- One of four posts that hang a battery tray under a quadcopter's hub.
- Datum: the underside of the hub's lower plate. The tray's upper face is 85 mm below it.
- The hub plate is 3 mm thick and the tray 1.5 mm. Each has a 3.2 mm hole on the post's axis, for an M3 x 8 button-head screw.
- The posts stand on a 75 x 84 mm rectangle. A battery 60 mm wide lies between them, its side 7.5 mm from the post's axis.
- Load: 1.3 kg on the tray. A 3 g landing pulls each post with 9.6 N; if the aircraft drifts, 4.8 N acts sideways as well.
- The tray comes off now and then, so the threads must last. Damp surroundings.
- 1,000 a year.

Sideways load decides the section, since 9.6 N of pull is next to nothing. The post is turned from 6 mm aluminium 6061-T6 bar, 85 mm long, and anodised against damp.

Both ends keep the full 6 mm for 8 mm, which leaves 1.5 mm of metal round the M3 thread. The thread is 7.5 mm deep. The screws reach in 5 mm through the hub plate and 6.5 mm through the tray, so neither bottoms.

Between the ends a 4.5 mm waist removes 44 % of the section. With both ends held square, the moment where the waist begins is 4.8 x 32.5 = 156 N mm, and 156 / 8.95 = 17.4 MPa, which is low for this alloy. Tapers 2 mm long join waist and ends without a sharp step.

With a 3 mm radius, the post leaves 4.5 mm beside the battery. Both ends are faced and tapped first; the waist is then turned with the tailstock in support.

The part in FreeCAD (millimetres):

```python
"""Tray post. z = 0 is its lower end, on the tray's upper face; the underside of the hub's lower plate is at z = 85."""

import math
import FreeCAD as App
import Part
from FreeCAD import Vector

M3 = 3
M3_CORE = 2.5
POST_LENGTH = 85
POST_D, POST_WAIST_D, POST_END, POST_TAPER = 6, 4.5, 8, 2
POST_THREAD, POST_DRILLED = 7.5, 9


def tapped_hole(thread, drilled):
    """A blind M3 hole down from z = 0, with the tap drill's point."""
    point = M3_CORE / 2 / math.tan(math.radians(59))
    hole = Part.makeCylinder(M3 / 2, thread, Vector(0, 0, -thread))
    core = Part.makeCylinder(M3_CORE / 2, drilled - thread, Vector(0, 0, -drilled))
    tip = Part.makeCone(0, M3_CORE / 2, point, Vector(0, 0, -drilled - point))
    return hole.multiFuse([core, tip]).removeSplitter()


end, waist = POST_D / 2, POST_WAIST_D / 2
hole = tapped_hole(POST_THREAD, POST_DRILLED)
post = Part.makeCylinder(end, POST_END).multiFuse([
    Part.makeCone(end, waist, POST_TAPER, Vector(0, 0, POST_END)),
    Part.makeCylinder(waist, POST_LENGTH - 2 * (POST_END + POST_TAPER), Vector(0, 0, POST_END + POST_TAPER)),
    Part.makeCone(waist, end, POST_TAPER, Vector(0, 0, POST_LENGTH - POST_END - POST_TAPER)),
    Part.makeCylinder(end, POST_END, Vector(0, 0, POST_LENGTH - POST_END)),
]).removeSplitter()
post = post.cut(hole.translated(Vector(0, 0, POST_LENGTH)))
post = post.cut(hole.rotated(Vector(0, 0, 0), Vector(1, 0, 0), 180))

result = post
Part.show(result)
```
